The rear half of a cabinet's roof is yours; we need 6 a year. Nobody will stand on it.

x is from the cabinet's left end, y from its front. The cabinet is 1530 long and 900 deep. Supports: a steel plate's top edge at y 465 to 490, shared with the front roof as far as y 485, and rails 30 wide at both ends and the rear. The end rails have M5 threads at y 824, 15 from each end.

It must take:
- two 80 mm air ducts at x 830 and 1400, y 824, each flange held from below by two M4 screws, 106 apart along x
- an air trunk on two feet, 100 x 190, at x 1030 and 1230, y 655, 80 N each, one M5 screw in each
- a lamp tower at x 250, y 840, with a cable and two M4 screws 48 apart along x
- an M5 earth screw at x 1245, y 885

Nuts can't be reached. The next roof starts at x 1530.5.

Everything lands on one plane that is supported on four sides, so a flat, laser-cut sheet will do, with no folds to clash with the rails.

The thickness comes from the trunk's feet and the threads. Each foot stands 165 behind the plate in a span of 380. The feet are 200 apart and share a strip, counted as 500 wide: 160 N gives 15 N m, or 45 N/mm² in 2 mm sheet, and about 2.5 mm of sag. Two millimetres of DC01 also takes a few turns of M4 and M5, so the flanges, feet and tower screw straight in. Those short threads want a light hand.

The sheet measures 1529 x 413.5. It leaves 0.5 at each end and at the front seam, and rests 4.5 on the plate's edge. Screws in the end rails and the earth screw get 5.5 clearance holes; the tower's cable gets 30.

CAD program (build123d, mm):

```python
"""Rear roof 1530."""

from build123d import *

CABINET_L = (1530, 1550, 1550, 1730)
CABINET_X = tuple(sum(CABINET_L[:i]) for i in range(4))
DEPTH = 900
PROFILE = 30
HALF = PROFILE / 2
ROOF_T = 2
RAIL_BOND = 480  # the earth screw through each rear roof and rear rail, from the cabinet's middle
ROOF_SEAM = 485
TRUNK_Y = 655
LEG_X = ((1030, 1230), (1990, 2890), (3540, 4440), (5100, 5540))
ELBOW_X, ELBOW_Y, DUCT_D = ((830, 1400), (1830,), (3380,), (4930,)), 824, 80
HOSE_SCREWS = [(-53, 0), (53, 0)]
TOWER = (250, 840)
TOWER_SCREWS = [(-24, 0), (24, 0)]
X, Y, Z = Vector(1, 0, 0), Vector(0, 1, 0), Vector(0, 0, 1)
CUT = Mode.SUBTRACT


def rect(u0, u1, v0, v1, radius=0):
    with BuildSketch(mode=Mode.PRIVATE) as sketch:
        with Locations(((u0 + u1) / 2, (v0 + v1) / 2)):
            if radius:
                RectangleRounded(abs(u1 - u0), abs(v1 - v0), radius)
            else:
                Rectangle(abs(u1 - u0), abs(v1 - v0))
    return sketch.sketch


def discs(spots, d):
    with BuildSketch(mode=Mode.PRIVATE) as sketch:
        with Locations(*spots):
            Circle(d / 2)
    return sketch.sketch


def across(axis):
    return Plane.YZ if axis == X else Plane.XZ if axis == Y else Plane.XY


def prism(axis, sketch, start, end, mode=Mode.ADD):
    """Extrudes a sketch along an axis."""
    extrude(sketch.moved(Pos(axis * min(start, end)) * across(axis).location), abs(end - start), dir=axis, mode=mode)


def block(x0, x1, y0, y1, z0, z1, mode=Mode.ADD):
    prism(Z, rect(x0, x1, y0, y1), z0, z1, mode)


def holes(axis, spots, d, start, end):
    prism(axis, discs(spots, d), start, end, CUT)


i = 0

left, length = CABINET_X[i], CABINET_L[i]
with BuildPart() as roof:
    block(0.5, length - 0.5, ROOF_SEAM + 0.5, DEPTH - 1, 0, ROOF_T)
    holes(Z, [(HALF, ELBOW_Y), (length - HALF, ELBOW_Y), (length / 2 + RAIL_BOND, DEPTH - HALF)], 5.5, 0, ROOF_T)
    holes(Z, [(x - left, ELBOW_Y) for x in ELBOW_X[i]], DUCT_D, 0, ROOF_T)
    holes(Z, [(x - left + u, ELBOW_Y + v) for x in ELBOW_X[i] for u, v in HOSE_SCREWS], 4, 0, ROOF_T)
    holes(Z, [(x - left, TRUNK_Y) for x in LEG_X[i]], 5, 0, ROOF_T)
    if i == 0:
        holes(Z, [TOWER], 30, 0, ROOF_T)
        holes(Z, [(TOWER[0] + u, TOWER[1] + v) for u, v in TOWER_SCREWS], 4, 0, ROOF_T)

result = roof.part
```
